Draw latches hold down the lid of a boat's equipment box. The box wall is only 1.5 mm aluminium, and the lid's skirt stands out from it, so each latch needs a backing on the wall's outer face.

Datum: the latch's centreline on the deck; heights up the wall.

- Latch: 15 mm wide. Its base is 14 mm wide, riveted with 3 mm rivets at 31 and 45 mm. It must sit 3 mm inside the skirt's outer face.
- Skirt: outer face 6 mm out from the wall, lower edge at 62 mm.
- One M5 screw passes through the wall at 11 mm.
- A weld bead at the wall's foot may stand 3 mm high.
- Load: about 100 N upward from the latch.
- Outdoors and wet, handled with bare hands.
- Two a boat, 20 a year.

Skirt and latch settle the thickness: 6 mm less 3 mm leaves 3 mm. A plain strap of 3 mm 5052-H32 plate fills that, and it is the same metal as the wall, so the two don't corrode each other.

It is 30 mm wide, twice the latch, and so spreads the pull over more of the thin wall. It reaches from 3.5 to 60 mm above the deck. The lower end clears the weld bead by 0.5 mm, and the upper end stays 2 mm below the skirt.

Two 3.1 mm holes take the latch's rivets, which pass through strap and wall together. A 5.5 mm hole takes the M5 screw near the foot, which holds the strap's lower end to the wall. At 50 N a rivet, the pressure in its hole is at most 50 / (3.1 x 3), about 5 MPa, in the strap, and 50 / (3.1 x 1.5), about 11 MPa, in the thinner wall.

Laser cutting gives outline and holes in one pass. The corners have a 1.5 mm radius, for paint and hands. That rounds only the outline's four corners: the long edges come sharp from the laser, right beside a latch that is worked with bare hands. So the edges round the strap's outer face have a 0.5 mm chamfer, filed before painting, and the rest are deburred.

The part in CadQuery (millimetres):

```python
"""Latch strap. Stiffens the wall under a latch and packs it out toward the skirt. Drawn lying flat: y is the height above the deck, z the thickness, from the outer face in to the wall."""

import cadquery as cq

PLATE = 3
WELD_LEG = 3
CLEARANCE = {3: 3.4, 4: 4.5, 5: 5.5, 6: 6.6}
RIVET_HOLE = 3.1
WALL_SCREWS = [(-248, 14), (0, 11), (248, 14)]  # along the box from its middle, and height
STRAP_SCREW_Z = WALL_SCREWS[1][1]
STRAP_W, STRAP_Z = 30, (WELD_LEG + 0.5, 60)
STRAP_EDGE = 0.5  # chamfer round the outer face, for bare hands and paint
LATCH_RIVETS_Z = (31, 45)

strap = (
    cq.Workplane("XY", origin=(0, sum(STRAP_Z) / 2, 0))
    .box(STRAP_W, STRAP_Z[1] - STRAP_Z[0], PLATE, centered=(True, True, False))
    .edges("|Z")
    .fillet(1.5)
    .faces("<Z")
    .edges()
    .chamfer(STRAP_EDGE)
    .faces(">Z")
    .workplane(origin=(0, 0, 0))
    .pushPoints([(0, STRAP_SCREW_Z)])
    .hole(CLEARANCE[5])
    .pushPoints([(0, z) for z in LATCH_RIVETS_Z])
    .hole(RIVET_HOLE)
)

result = strap
```
